Turning a dial on a robotic mower raises and lowers the cutter motor. The motor hangs in a round cup, and this part closes the cup and is the nut for the dial's screw.

Heights are from the cup's top face, z 0:
- Cup bore: 68 mm. Two 4.2 mm screws go into the cup at x ±44.
- Screw: nylon with glass, on the cup's axis, core 17 mm, one right-hand thread 4 mm thick and 38 mm across, lead 48 mm. It turns 300° and never leaves the nut.
- Halfway through the travel, the middle of the thread passes z 0.6 on the +y side. At the highest setting a fixed beam lies at z 3.
- Someone forcing the dial with 2 N m on a jammed cutter puts about 260 N along the axis.
- A 5 mm motor lead, with its plug already on it, leaves upward at 28.5 mm from the axis, 160° round from +x.
- Dry, run by hand. 10,000 a year.

With a lead of 48 mm the thread is more a ramp than a screw, so the nut is a plate with a helical slot. The thread runs between an upper and a lower jaw, with 0.15 mm of play on each face. Acetal slides on nylon without grease, and moulding forms the jaws directly: the core makes the upper one's face and the cavity the lower one's, so nothing has to be unscrewed from the mould.

The plate is 2.6 mm thick and grows to 4 mm round the slot, where the 260 N comes in. The bore is 17.3 mm for the 17 mm core, and the slot reaches 19.5 mm from the axis. Both jaws end bluntly, since a ramp running out to nothing would leave feather edges.

A spigot of 67.7 mm centres the part in the cup, and two ears take the screws. The notch for the motor's lead is 6.4 mm wide and open at the rim, so the lead is laid in from the side with its plug on.

The model, in CadQuery:

```python
"""Cup cap. It is the height screw's nut: the thread runs through a helical slot, between an upper and a lower jaw. The cup's top face lies at z 188 here, not at 0."""

import math
import cadquery as cq

wall_radius = 1.2
height_travel = 20
cup_r, cup_z = 36.5, (83, 188)
cap_screw_x, nut_z, nut_play = 44, (186.6, 190.6), 0.15
cutter_lead = (28.5, 160)  # radius and angle of its notch in the cap
dial_swing = 150
screw_lead = 360 * height_travel / dial_swing
ramp_r = 19
ramp_t = 4
ramp_phase = 90
screw_core_d = 17


def pin(z0, z1, d, draft=0.6):
    """A round boss or core pin, d across at z0, tapering toward z1."""
    length = abs(z1 - z0)
    return cq.Solid.makeCone(
        d / 2,
        d / 2 - length * math.tan(math.radians(draft)),
        length,
        cq.Vector(0, 0, z0),
        cq.Vector(0, 0, 1 if z1 > z0 else -1),
    )


def polar(radius, angle):
    return radius * math.cos(math.radians(angle)), radius * math.sin(math.radians(angle))


def helical(section, start, end):
    """A section of radius and height over the nut's middle, swept along the height screw's helix; the angles count from the nut's slot."""
    helix = cq.Wire.makeHelix(screw_lead, screw_lead * (end - start) / 360, ramp_r)
    solid = cq.Solid.sweep(section.outerWire(), [], helix, True, True)
    return (
        cq.Workplane(obj=solid)
        .rotate((0, 0, 0), (0, 0, 1), ramp_phase + start)
        .translate((0, 0, sum(nut_z) / 2 + screw_lead * start / 360))
    )


def thread_section(reach, play=0.0):
    """The height screw's thread, rounded at its root; with play, the nut's slot."""
    half, root = ramp_t / 2 + play, screw_core_d / 2 + 0.5 + play
    points = [
        (root - 1.6, -half - 2.4),
        (root, -half),
        (reach, -half),
        (reach - 0.1, half),
        (root, half),
        (root - 1.6, half + 2.4),
    ]
    outline = cq.Wire.makePolygon([cq.Vector(x, 0, z) for x, z in points], close=True)
    face = cq.Face.makeFromWires(outline)
    return face.fillet2D(wall_radius, [v for v in face.Vertices() if abs(v.X - root) < 1e-4])


def sector(start, end, radius, z0, z1):
    """A wedge about the axis; its angles count from the nut's slot."""
    return (
        cq.Workplane("XY", origin=(0, 0, z0))
        .moveTo(0, 0)
        .lineTo(*polar(radius, ramp_phase + start))
        .threePointArc(polar(radius, ramp_phase + (start + end) / 2), polar(radius, ramp_phase + end))
        .close()
        .extrude(z1 - z0)
    )


z, reach = cup_z[1], ramp_r + 0.5
r, angle = cutter_lead

ears = (
    cq.Workplane("XY", origin=(0, 0, z))
    .slot2D(2 * cap_screw_x + 10, 10)
    .pushPoints([(-cap_screw_x, 0), (cap_screw_x, 0)])
    .circle(2.3)
    .extrude(nut_z[1] - z)
)

spigot = cq.Workplane(obj=pin(z + 1, z - 3, 2 * cup_r - 5.3, 1)).cut(
    cq.Workplane(obj=pin(z - 3, z + 2, 2 * cup_r - 8.6, 1))
)

# the motor's lead is laid in from the side
lead_notch = (
    cq.Workplane("XY", origin=((r - 3.2 + cup_r + 8) / 2, 0, z - 4))
    .sketch()
    .rect(cup_r + 8 - (r - 3.2), 6.4)
    .vertices()
    .fillet(3)
    .finalize()
    .extrude(8, taper=0.5)
    .rotate((0, 0, 0), (0, 0, 1), angle)
)

cap = (
    cq.Workplane("XY", origin=(0, 0, z))
    .circle(cup_r + 2)
    .extrude(nut_z[1] - z)
    .union(ears)
    .union(cq.Workplane(obj=pin(z + 1, nut_z[0], 2 * reach + 7, 10)))
    .union(spigot)
    .cut(lead_notch)
    .cut(cq.Workplane(obj=pin(nut_z[1], nut_z[0], screw_core_d + 0.3, -0.5)))
    .cut(helical(thread_section(reach, nut_play), -45, 45))
    .cut(sector(-7, 7, reach + 0.3, nut_z[0] - 1, nut_z[1] + 1))  # both jaws end bluntly
)

result = cap
```
